Design the tail bracket that carries a drone's two radio antennas. Heights are from the upper face of the floor plate, and x runs forward from the aircraft's centre.

- The floor plate is 4 mm thick and ends at x = -160. Two M3 x 8 screws come up through it at x = -143 and -153, on the centre line.
- A roof plate at 30 mm height reaches back to x = -173.
- A transmitter's rear face stands at x = -135.
- Video antenna, 12 g and about 130 mm long, on an SMA jack: 6.35 mm thread 11.4 mm long, 8 mm hexagonal body, 2 mm nut. Its axis passes through x = -179 at 24 mm height and leans aft, 62° above the horizontal. Its thin cable runs forward to the transmitter.
- Receiver antenna: a 5 mm sleeve lying crosswise at x = -181, 5 mm high.
- Sun, vibration and knocks in handling.
- 300 a year.

The bracket must not screen the antennas, and it has a slanted socket that would need a costly mould at 300 a year. Printing suits it, and ASA stands sunlight. It is printed on its side, so a knock on the antenna bends it along the layers and does not peel them apart.

A foot 8 mm high takes two heat-set inserts from below, in holes 6.5 mm deep. Behind it a tower rises to 27 mm, 3 mm under the roof plate. At the back its top is cut square to the antenna's axis, so the jack's nut sits flat on a wall 2.5 mm thick.

Below that wall a hexagonal pocket, 8.4 mm across flats, runs right down through the tower. The jack goes in from underneath and cannot turn while its nut is tightened. A 4 mm slot above the foot lets the cable out forward. A 5.2 mm cross hole takes the receiver antenna's sleeve with 0.2 mm of play, and a dab of hot-melt glue at each end holds it there. The body is 18 mm wide, which leaves more than 4 mm on either side of the pocket.

CAD program (FreeCAD, mm):

```python
"""Antenna holder. z = 0 lies midway between the plates, 15 mm above the floor plate's upper face."""

import math
import FreeCAD as App
import Part
from FreeCAD import Vector

BAY = 30
INSERT_D, INSERT_L = 4, 5
HOLDER_X, HOLDER_W, HOLDER_H, HOLDER_FOOT, HOLDER_SCREWS = (-186, -138), 18, 27, 8, (-143, -153)
MAST_TILT, MAST_AT, MAST_WALL, COAX_SLOT = 62, (-179, 24), 2.5, 4
SMA_D = 6.35
SMA_FLATS = 8
DIPOLE_AT = (-181, 5)
DIPOLE_SLEEVE = 5
FLOOR = -BAY / 2


def mast_plane():
    """The face that carries the video antenna's jack; its z leans aft and up."""
    return App.Placement(Vector(MAST_AT[0], 0, FLOOR + MAST_AT[1]), App.Rotation(Vector(0, 1, 0), MAST_TILT - 90))


rear, front = HOLDER_X
tower = rear + 22
profile = [(rear, 0), (front, 0), (front, HOLDER_FOOT), (tower + 4, HOLDER_FOOT), (tower, HOLDER_FOOT + 4), (tower, HOLDER_H - 4), (tower - 4, HOLDER_H), (rear, HOLDER_H)]
points = [Vector(x, -HOLDER_W / 2, FLOOR + z) for x, z in profile]
holder = Part.Face(Part.makePolygon(points + points[:1])).extrude(Vector(0, HOLDER_W, 0))

# Mast face, jack hole and the hexagonal channel behind it, drawn in the mast plane's frame
mast = mast_plane().toMatrix()
above = Part.makeBox(100, 100, 50, Vector(-50, -50, 0))
holder = holder.cut(above.transformed(mast))

jack = Part.makeCylinder(SMA_D / 2 + 0.2, MAST_WALL, Vector(0, 0, -MAST_WALL))
holder = holder.cut(jack.transformed(mast))

hex_r = (SMA_FLATS / 2 + 0.2) / math.cos(math.radians(30))
corners = [Vector(hex_r * math.cos(math.radians(60 * i)), hex_r * math.sin(math.radians(60 * i)), -MAST_WALL) for i in range(6)]
channel = Part.Face(Part.makePolygon(corners + corners[:1])).extrude(Vector(0, 0, -HOLDER_H - 5))
holder = holder.cut(channel.transformed(mast))

coax = Part.makeBox(tower - rear, COAX_SLOT, HOLDER_FOOT, Vector(MAST_AT[0] + 6, -COAX_SLOT / 2, FLOOR + HOLDER_FOOT))
holder = holder.cut(coax)

dipole = Part.makeCylinder(DIPOLE_SLEEVE / 2 + 0.1, HOLDER_W, Vector(DIPOLE_AT[0], -HOLDER_W / 2, FLOOR + DIPOLE_AT[1]), Vector(0, 1, 0))
holder = holder.cut(dipole)

for x in HOLDER_SCREWS:
    holder = holder.cut(Part.makeCylinder(INSERT_D / 2, INSERT_L + 1.5, Vector(x, 0, FLOOR)))

result = holder.removeSplitter()
Part.show(result)
```
